Turned by a 0.4 x 2.5 blade at up to 0.25 N·m, this part drives a wire clamp: its tip stands on a fixed bronze bar, and its M2 x 0.4 thread moves a nut 1.4 long, whose near face travels from 0 to 2.5 in front of the bar. Its outer end shows in a 2.6 hole of the plastic housing, flush at 5.5 from the bar; behind that hole is a 3.0 bore that ends at 5.0. It must never fall out, and a fitter who keeps turning it back must not force anything. 120,000 a year.

Two blows of a cold header form this screw from 23MnB4 wire, all but its thread and neck. The neck is thinner than the thread's blank of about 1.7 and would lock in the header's die, so the thread dies carry a rib that rolls it with the thread. The screw is then hardened to class 10.9. The pull of about 0.25 / (0.16 x 0.002) = 780 N presses on the 1.4 tip with 510 MPa, well below this class's 900.

The tip is plain for 1.0. With the clamp open the nut spans 0 to 1.4, so only 0.4 of thread is engaged. One more turn back lifts the screw by 0.4 out of the nut, and it idles there without force.

A 2.9 collar under the head ends 4.4 from the tip. Raised by 0.4 it is still 0.2 short of the bore's end, which keeps the screw captive.

The thread runs to 3.6, then a 1.6 neck to the collar at 4.0, just clear of the shut nut at 3.9. The head is 2.5 across, as wide as the blade, with a slot 0.5 wide and 0.7 deep.

The part in build123d (millimetres):

```python
"""Clamp screw. Slotted clamp screw with a collar and a plain point, its tip at z = 0."""

from build123d import *

PLUG_FRONT = 5.8
STRIP = 0.6
CAGE_NUT = 1.4
HEAD_D, HEAD_H, HEAD_R, DRIVE_W, DRIVE_H = 2.5, 1.5, 0.3, 0.5, 0.7  # for a blade 0.4 x 2.5, ISO 2380
COLLAR_D = 2.9
COLLAR_H = 0.4
THREAD, LEAD, NECK_D, DOG_D = 2, 0.4, 1.6, 1.4  # M2
SHANK_L = PLUG_FRONT - HEAD_H - STRIP / 2
DOG_L, THREAD_END = CAGE_NUT - LEAD, SHANK_L - LEAD  # one turn past open, the screw idles on its plain point


def level(z):
    return Plane.XY.offset(z)


with BuildPart() as p:
    for d, z, h in ((DOG_D, 0, DOG_L), (THREAD, DOG_L, THREAD_END - DOG_L), (NECK_D, THREAD_END, LEAD),
                    (COLLAR_D, SHANK_L, COLLAR_H), (HEAD_D, SHANK_L, HEAD_H)):
        with BuildSketch(level(z)):
            Circle(d / 2)
        extrude(amount=h)
    fillet(p.edges().sort_by(Axis.Z)[-1], HEAD_R)
    with Locations((0, 0, SHANK_L + HEAD_H)):
        Box(2 * HEAD_D, DRIVE_W, 2 * DRIVE_H, mode=Mode.SUBTRACT)

result = p.part
```
